This part closes the top of a bench instrument, between covers that already turn over the edge. With x from the centre plane and y from the front face, the front cover ends at y 43, the two side covers end at x ±226, and the rear panel's outer face is at y 611. The three covers finish 915 mm above the bench, and the new part should lie level with them. Below is a steel roof whose upper face is at 896 mm. Twelve spacers, 15 mm high, stand on it at x -180, 0 and 180, y 65, 230, 400 and 565; the four at the corners have M4 threads beneath them. All twelve are glued to the underside of the new part. Nothing is mounted on the cover, so it bears only its own weight. The room is at 16 to 26 °C, and whatever leaks past the edges runs off the roof. We build 150 machines a year, with one each.

Since the neighbouring covers make the rounded edges, this one can be a flat plate: 451 x 567.5 mm, cut from 4 mm ABS V0 sheet. It needs no forming tool, which suits 150 a year.

The thickness follows from the heights. The spacers end at 911 mm and the covers at 915 mm, so 4 mm brings the surface level. It is also enough for countersunk M4 screws: the cone is 2.25 mm deep and leaves 1.75 mm under the head. Only the four corner spacers have threads, so there are only four holes. The other eight spacers just support the sheet, whose spans are then 180 mm or less.

Gaps of 0.5 mm are left at the front and sides. Over 10 K the width grows by 451 x 0.00009 x 10 = 0.4 mm, or 0.2 mm a side, so the edges do not push on each other.

The model, in OpenSCAD:

```openscad
// Top cover. x and y run from the centre plane and the front face;
// z = 0 is its underside, 911 mm above the bench.

$fn = 96;

WIDTH = 538;
DEPTH = 630;
WALL = 4;
RIM = 43;
SEAM = 0.5;
BOSS_H = 15;
SHEET = 2;
REAR = DEPTH - WALL - BOSS_H - SHEET;
MIDDLE = DEPTH / 2;
TOP_BOSSES = [for (x = [-180, 180], v = [-250, 250]) [x, MIDDLE + v]];
CLEAR = 4.5;  // clearance hole for M4
eps = 0.01;

// Countersunk through hole, with its mouth at z = 0
module countersink() {
    translate([0, 0, -WALL - eps])
        cylinder(h = WALL + 2 * eps, d = CLEAR);
    // 45 degree flank, carried on past the face
    translate([0, 0, -2.5])
        cylinder(h = 2.5 + eps, r1 = 2, r2 = 4.5 + eps);
}

half = WIDTH / 2 - RIM - SEAM;

difference() {
    translate([-half, RIM + SEAM, 0])
        cube([2 * half, REAR + SHEET - RIM - SEAM, WALL]);
    for (p = TOP_BOSSES)
        translate([p[0], p[1], WALL])
            countersink();
}
```
